Twelve connected coils have to become one stiff plate that stands between two turning magnet rings, in damp air, at up to 55 V AC between phases in a runaway.

The pole faces are 16.5 mm apart. At least 1.2 mm must stay open on each side, even when the rotor shifts by 0.2 mm. The coils are 9.5 mm thick and reach from 50 to 103 mm radius, each on a hollow former as tall as the plate. Joints and links lie inside them, and three insulated leads climb out of the upper face near the centre.

The plate sits on a 44 mm hub sleeve. It is clamped through six aluminium sleeves, 8.5 mm across, on a 58 mm circle, between faces of 72 mm diameter, and passes 83 N m. Midway between two screws, the upper clamping face has a notch for the leads, 16 mm wide and reaching 31.5 mm from the centre. When the housing is opened, bolts pass at 106 mm radius. Yearly need: 3,000.

Resin cast round the finished winding holds, insulates and seals it in one step. I use filled class B epoxy, poured under vacuum so that it gets between the wires, with glass cloth in both faces.

The plate is 13.5 mm thick. That puts 2 mm of resin over each side of the coils and leaves a 1.5 mm running gap, or 1.3 mm after the shift. Its 210.6 mm diameter covers the coils by 2.1 mm and passes the opening bolts by 0.7 mm.

The bore is 44.8 mm, for easy entry of the hub sleeve. The six aluminium sleeves are cast in flush with both faces, so the screws squeeze metal and creep of the resin can't loosen them. At the edge of the clamped faces, 83 N m shears the full section with only 0.75 MPa; the joints buried farther out take some of that section.

CAD program (CadQuery, mm):

```python
"""Stator body."""

from math import cos, radians, sin, tan
import cadquery as cq

DRAFT = 1
CLEAR = {4: 4.5, 5: 5.5}
COILS = 12
WIRE_D = 1.5
FIRST_COIL = 60
COIL_H, COIL_LEG = 9.5, 13  # 8 layers of 6 turns; IEC 60317 grade 1 wire is 1.57 over its enamel at most
RESIN = 2
EYE_IN = 63
EYE_OUT = 90
COIL_STEP, COIL_NOSE = 360 / COILS, EYE_IN - COIL_LEG
STATOR_R, STATOR_Z, CAST_PLAY = 105.3, COIL_H / 2 + RESIN, 0.4
END_Z, LINK_R, LINK_STEP, LINK_BEND = 2.5, 46, 3.7, 3  # a coil's start leaves its nose at -END_Z, its finish at +END_Z
LAP_R, LAP_L, LAP_D = 40, 8, 4.2  # the ends are soldered side by side, clear of the turns
RAMP_FOOT, RAMP_TOP, RAMP_PITCH, LEAD_BEND = 30.5, 23, 7, 7  # the cast-in leads climb out of the resin toward the centre
SLEEVE_R = 22
CLAMP_R = 29
CLAMP_SCREWS = 6
LIMITER_D, LIMITER_BORE = 8.5, 5.3
LEAD_Z = 14
LEAD_D = 2.6
CORE_D = 2


def make_compression_limiter():
    """Cast into the stator: it takes the clamp screw's load off the resin, and the torque into the hub"""
    return (
        cq.Workplane("XY", origin=(0, 0, -STATOR_Z))
        .circle(LIMITER_D / 2)
        .circle(LIMITER_BORE / 2)
        .extrude(2 * STATOR_Z)
        .cut(cq.Workplane(obj=cq.Solid.makeTorus(LIMITER_D / 2 + 1.5, 2)))
    )


def wedge(near, far, narrow, wide, corner):
    """A trapezium along x, from its half widths."""
    points = [(near, -narrow), (far, -wide), (far, wide), (near, narrow), (near, -narrow)]
    return cq.Sketch().polygon(points).vertices().fillet(corner).reset()


def coil_eye(margin=0):
    """The plan of a coil's eye, widened by a margin all round."""
    half = radians(COIL_STEP / 2)
    near, far = EYE_IN - margin, EYE_OUT + margin
    side = (COIL_LEG - margin + RESIN / 2) / cos(half)
    return wedge(near, far, near * tan(half) - side, far * tan(half) - side, 3 + margin)


def eye_post():
    return cq.Workplane("XY", origin=(0, 0, -STATOR_Z)).placeSketch(coil_eye()).extrude(2 * STATOR_Z, taper=DRAFT)


def at_coil(k, radius, beside, z):
    a = radians(k * COIL_STEP)
    return cq.Vector(radius * cos(a) - beside * sin(a), radius * sin(a) + beside * cos(a), z)


def at_place(part, k):
    """Turn a part from the x axis to the place of coil k."""
    return part.rotate((0, 0, 0), (0, 0, 1), FIRST_COIL + k * COIL_STEP)


SERIES_START = [at_coil(0, COIL_NOSE + 1, 0, -END_Z), *[at_coil(k, LINK_R - k * LINK_STEP, 0, -END_Z) for k in range(3)],
                *[at_coil(3, LAP_R + run, -WIRE_D, END_Z) for run in (-LINK_BEND, LAP_L)]]
STAR_START = [*SERIES_START[:2], at_coil(0, LINK_R, LINK_BEND + LAP_L, -END_Z)]
STAR_CORNER = LINK_R * tan(radians(COIL_STEP / 2))
STAR_LINK = [at_coil(k, LINK_R, beside, WIRE_D - END_Z)
             for k, beside in ((0, LINK_BEND), (0, STAR_CORNER), (1, STAR_CORNER), (2, LINK_BEND + LAP_L))]


def round_wire(corners, d=WIRE_D, bend=LINK_BEND):
    path = cq.Workplane(obj=cq.Wire.makePolygon(corners).fillet(bend))
    return cq.Workplane(cq.Plane(corners[0], normal=corners[1] - corners[0])).circle(d / 2).sweep(path)


def make_coil(start=SERIES_START):
    """Wound in two halves from the middle of its wire outward, so that both ends leave the outer layer"""
    turns = cq.Workplane("XY", origin=(0, 0, -COIL_H / 2)).placeSketch(coil_eye(COIL_LEG)).extrude(COIL_H)
    finish = cq.Workplane("YZ", origin=(LAP_R, 0, END_Z)).circle(WIRE_D / 2).extrude(COIL_NOSE + 1 - LAP_R)
    return turns.union(finish).union(round_wire(start))


def make_star_coil():
    return make_coil(STAR_START)


def make_star_link():
    return round_wire(STAR_LINK)


def buried_lead(k):
    """The corners of lead k: its bare end lies along the coil's finish, then it runs insulated round the limiter and up its ramp."""
    beside = (WIRE_D + CORE_D) / 2 * (-1 if k else 1)
    *lap, turn = [at_coil(k + FIRST_COIL / COIL_STEP, LAP_R + run, beside, END_Z) for run in (LAP_L, -0.5, -4.5)]
    if k == 1:
        level = [cq.Vector(turn.x, RAMP_FOOT, END_Z)]
    else:
        level = [turn, cq.Vector((1 - k) * RAMP_PITCH, RAMP_FOOT, END_Z)]
    return [*lap, *level, cq.Vector(0, RAMP_TOP, LEAD_Z)]


def lead_end(k):
    tip, *insulated, top = buried_lead(k)
    bare = insulated[0] - tip
    end = cq.Workplane(cq.Plane(tip, normal=bare)).circle(CORE_D / 2).extrude(bare.Length)
    return end.union(round_wire([*insulated, (insulated[-1] + top) * 0.5], LEAD_D, LEAD_BEND))


def winding():
    coils = [make_coil()] * (COILS - 3) + [make_star_coil()] * 3
    return [*[at_place(coil, k) for k, coil in enumerate(coils)], at_place(make_star_link(), COILS - 3)]


def lap_sleeves():
    """The room that solder and glass sleeving take round each lap"""
    length = LAP_L + 2.5
    finishes = [
        at_place(
            cq.Workplane("YZ", origin=(LAP_R + LAP_L / 2, WIRE_D / 2 * (-1 if k else 1), END_Z))
            .circle(LAP_D / 2)
            .extrude(length / 2, both=True),
            k,
        )
        for k in range(COILS)
    ]
    star = (
        cq.Workplane("XZ", origin=(LINK_R, LINK_BEND + LAP_L / 2, WIRE_D / 2 - END_Z))
        .circle(LAP_D / 2)
        .extrude(length / 2, both=True)
    )
    return finishes + [at_place(star, k) for k in range(COILS - 3, COILS)]


wiring = lap_sleeves() + winding() + [lead_end(k) for k in range(3)]
post, limiter = eye_post(), make_compression_limiter()

# class B epoxy, with glass cloth in both faces
body = (
    cq.Workplane("XY", origin=(0, 0, -STATOR_Z))
    .circle(STATOR_R)
    .circle(SLEEVE_R + CAST_PLAY)
    .polarArray(CLAMP_R, 0, 360, CLAMP_SCREWS)
    .circle(CLEAR[5] / 2)
    .extrude(2 * STATOR_Z)
)
for k in range(CLAMP_SCREWS):
    body = body.cut(limiter.translate((CLAMP_R, 0, 0)).rotate((0, 0, 0), (0, 0, 1), k * 360 / CLAMP_SCREWS))
for k in range(COILS):
    body = body.cut(at_place(post, k))
for piece in wiring:
    body = body.cut(piece)

result = body
```
